On a prosthetic hand, the ring finger swings on a fixed 5 mm steel axle, outside the palm plate. We need a piece round the axle that fills the space between plate and finger and stops the finger from being knocked against the plate. Heights are from the plate's outer face. The finger's flat underside, with a 7 mm bush end flush in it, lies at 3.26 mm. The finger group can drift 0.2 mm towards the plate, and that drift is stopped elsewhere, so this piece must not touch the finger in normal use. The plate ends in a round lobe of 10 mm diameter about the axle. The finger swings 35 degrees. Only sideways knocks load the piece. Sweat reaches it. 1,200 a year.

A plain ring does this job, bonded to the plate. It is 2.86 mm long and stands on a 0.05 mm film of epoxy, which leaves 0.35 mm to the finger: the 0.2 mm drift is used up before they meet, and 0.15 mm remains.

The outside is 9 mm. That is wider than the 7 mm bush end, so a knock is also taken by the finger's own face, and it still stands wholly on the 10 mm lobe of the plate. The bore is 5.1 mm, an easy slip over the axle, since nothing turns on it. But a ring left loose slides 0.4 mm along the axle and touches the finger whenever the hand is tipped. So I bond it to the plate's outer face, with both faces degreased first. The epoxy goes on thinly, near the ring's outer edge, and the chamfer at the bore takes what is squeezed inwards, which keeps it off the axle.

I turn it from C360 brass bar. Brass cuts quickly, needs no coating against sweat, and does not gall if the finger rubs on it after a knock. Chamfers of 0.3 mm at both ends ease it on to the axle.

The model, in CadQuery:

```python
"""Outer collar."""

import cadquery as cq

STACK_PLAY = 0.4  # at the far end of a long stack
LEAD_IN = 0.3
PLATE = 3.04
DRIVE_UNDER = 9.5
DRIVE_TOP = DRIVE_UNDER + PLATE
AXLE_D = 5
SLEEVE_D = 9
CORE = 3.2
CARRIER = 4.5
WEB = 2
HUB_SPACER = 5.7
FINGER_GAP = 12.2
INDEX_Z = -15
CARRIER_Z = INDEX_Z + CORE + HUB_SPACER
WEB_Z = CARRIER_Z + CARRIER
MIDDLE_Z = WEB_Z + WEB
RING_Z = MIDDLE_Z + CORE + FINGER_GAP


def tube(diameter, bore, length, edge):
    return (
        cq.Workplane("XY")
        .circle(diameter / 2)
        .circle(bore / 2)
        .extrude(length)
        .faces("|Z")
        .edges()
        .chamfer(edge)
    )


# Bonded to the plate's outer face with a 0.05 film of epoxy, kept off the axle
result = tube(SLEEVE_D, AXLE_D + 0.1, RING_Z - STACK_PLAY - DRIVE_TOP, LEAD_IN)
```
